This plate joins the side frames of a rail-guided pallet shuttle and carries its drives; x runs across, y along, from its middle, and its top lies 12.4 mm above the rails' running surface. Walls stand on it with outer faces at x ±300 and ±351.5, end panels close it at y ±385.2, lift yokes move above it out to x ±398, y ±293, and the rails begin at x ±407.5. It needs threads M3 at x −249/−109/31, y ±55; M4 at x −222/−51/204, y 276/341, x 85/175, y ±66, and (−206,135) (−134,135) (−252,114) (−252,192) (−126,232) (−64,232) (186,−211) (186,−133); M5 at (218.5,±38) (−259.5,−283) (−259.5,−270) (−162,188) (−162,214) (−126,±344) (−104,±344); and M8, for gearmotors under up to 2.3 kN of net chain pull, at x −265/−242, y −176.5/−134.5, and (246,115) (270,115) (208,195) (227,195); 150 a year.

A flat plate does all of this, so it is laser-cut from S355, which welds well to the walls. The gearmotors' M8 screws settle the thickness: 7.94 mm gives them one diameter of thread without nuts underneath, and leaves 4.5 mm above the running surface.

The outline follows what stands on it. Over its full length of 770.5 the plate is 716 wide, which leaves 6.5 outside each outer wall for a fillet weld. In the middle it widens to 796 over a length of 594, so that it closes the underside beneath the yokes and still ends 9.5 short of the rails. The inner corners of this step have a radius of 10.

All 42 threads go straight into the plate. They are cut after welding, so that heat and spatter do not spoil them.

The model, in CadQuery:

```python
"""Floor. Its underside lies on z = 0, which is 4.5 above the rails' running surface."""

import cadquery as cq

T_PANEL = 4.76
T_FLOOR = 7.94
CLEAR = {3: 3.4, 4: 4.5, 5: 5.5, 6: 6.6, 8: 9, 10: 11}  # ISO 273 medium
FACE_Y = 390
INSIDE_Y = FACE_Y - T_PANEL
FLOOR_W, FLOOR_MIDDLE_W = 716, 796  # it hangs between the rails
SCANNER_X = -115
SCANNER_W = 60
SCANNER_Y = 400
STAND_SCREWS = [(-11, 26), (11, 26)]
WHEEL_Y = 320
CRANK_Y = 240
FLANGE_X, CARTRIDGE_L = 360, 84
THREAD_X = FLANGE_X - CARTRIDGE_L - 9
SPIGOT_L = 32
SLEEVE_X = THREAD_X - SPIGOT_L
LIFT = dict(x=184, y=155, rows=((62, 86), (24, 43)), slot=13, slot_y=40, take_up=2, row=33)
TRAVEL = dict(x=196, y=-161, rows=((46, 69), (46, 69)), slot=24, slot_y=21, take_up=13, row=21)  # a whole pitch of take-up: 4.9% of wear
TRAVEL_CHAIN_X = TRAVEL["row"] / 2 - SLEEVE_X
FRONT_CHAIN_X = SLEEVE_X - LIFT["row"] / 2
GUARD_L = 594
SWITCH_X = -185
SWITCH_SCREWS = [(23, -52), (23, -26)]
TENSIONER_SCREW_Y = 38
TRAVEL_SHOE_Y = -276.5
TRAVEL_SHOE_SCREWS = [(-35, -6.5), (-35, 6.5)]
BATTERY_X = -109
TRAY_SCREWS = [(x, y) for x in (-140, 0, 140) for y in (-55, 55)]
PLATE_Y = 315
MOUNTS = [(x, PLATE_Y + y) for x in (-222, -51, 204) for y in (-39, 26)]
UNIT_SCREW_Y = 39
DRIVE_X = (85, 175)
DRIVE_SCREW_Y = 66
POWER_BLOCK, POWER_XY, POWER_PLUG_Y = (60, 56, 36), (-170, 135), 18
CHOPPER_XY = (-252, POWER_XY[1] + POWER_PLUG_Y)
RELAY_XY = (186, -172)
RESISTOR_XY = (-95, 232)
RESISTOR_SCREW_X = 31
SIDES = (-1, 1)


def foot_slots(gear):
    """A motor bracket's slots: across its foot, and out from the reducer's face."""
    return [(s * gear["slot_y"], row) for s, rows in zip(SIDES, gear["rows"]) for row in rows]


def foot_screws(gear):
    """With a new chain they stand so that the motor can still move by its take-up toward +y."""
    return [(y + gear["take_up"] - (gear["slot"] - CLEAR[8]) / 2, row) for y, row in foot_slots(gear)]


TRAY_FEET = [(BATTERY_X + x, y) for x, y in TRAY_SCREWS]
DRIVE_FEET = [(x, e * DRIVE_SCREW_Y) for x in DRIVE_X for e in SIDES] + [(POWER_XY[0] + s * (POWER_BLOCK[0] / 2 + 6), POWER_XY[1]) for s in SIDES]
RESISTOR_FEET = [(CHOPPER_XY[0], CHOPPER_XY[1] + e * UNIT_SCREW_Y) for e in SIDES] + [(RESISTOR_XY[0] + s * RESISTOR_SCREW_X, RESISTOR_XY[1]) for s in SIDES]
RELAY_FEET = [(RELAY_XY[0], RELAY_XY[1] + e * UNIT_SCREW_Y) for e in SIDES]
TENSIONER_FEET = [(FRONT_CHAIN_X, e * TENSIONER_SCREW_Y) for e in SIDES] + [(TRAVEL_CHAIN_X + x, TRAVEL_SHOE_Y + y) for x, y in TRAVEL_SHOE_SCREWS]
STAND_FEET = [(SWITCH_X + x, CRANK_Y + y) for x, y in SWITCH_SCREWS] + [(SCANNER_X + x, e * (SCANNER_Y - SCANNER_W / 2 - y)) for e in SIDES for x, y in STAND_SCREWS]
MOTOR_FEET = [(s * (gear["x"] + row), gear["y"] + y) for s, gear in ((-1, TRAVEL), (1, LIFT)) for y, row in foot_screws(gear)]
FLOOR_THREADS = {3: TRAY_FEET, 4: MOUNTS + DRIVE_FEET + RESISTOR_FEET + RELAY_FEET, 5: TENSIONER_FEET + STAND_FEET, 8: MOTOR_FEET}

middle = cq.Workplane("XY").rect(FLOOR_MIDDLE_W, GUARD_L).extrude(T_FLOOR).edges("|Z").fillet(12)
floor = (
    cq.Workplane("XY")
    .rect(FLOOR_W, 2 * INSIDE_Y)
    .extrude(T_FLOOR)
    .union(middle)
    .edges("|Z")
    .filter(lambda e: abs(abs(e.Center().x) - FLOOR_W / 2) < 0.01 and abs(e.Center().y) < WHEEL_Y)
    .fillet(10)
)
for d, places in FLOOR_THREADS.items():
    floor = floor.cut(cq.Workplane("XY").pushPoints(places).circle(d / 2).extrude(T_FLOOR))

result = floor
```
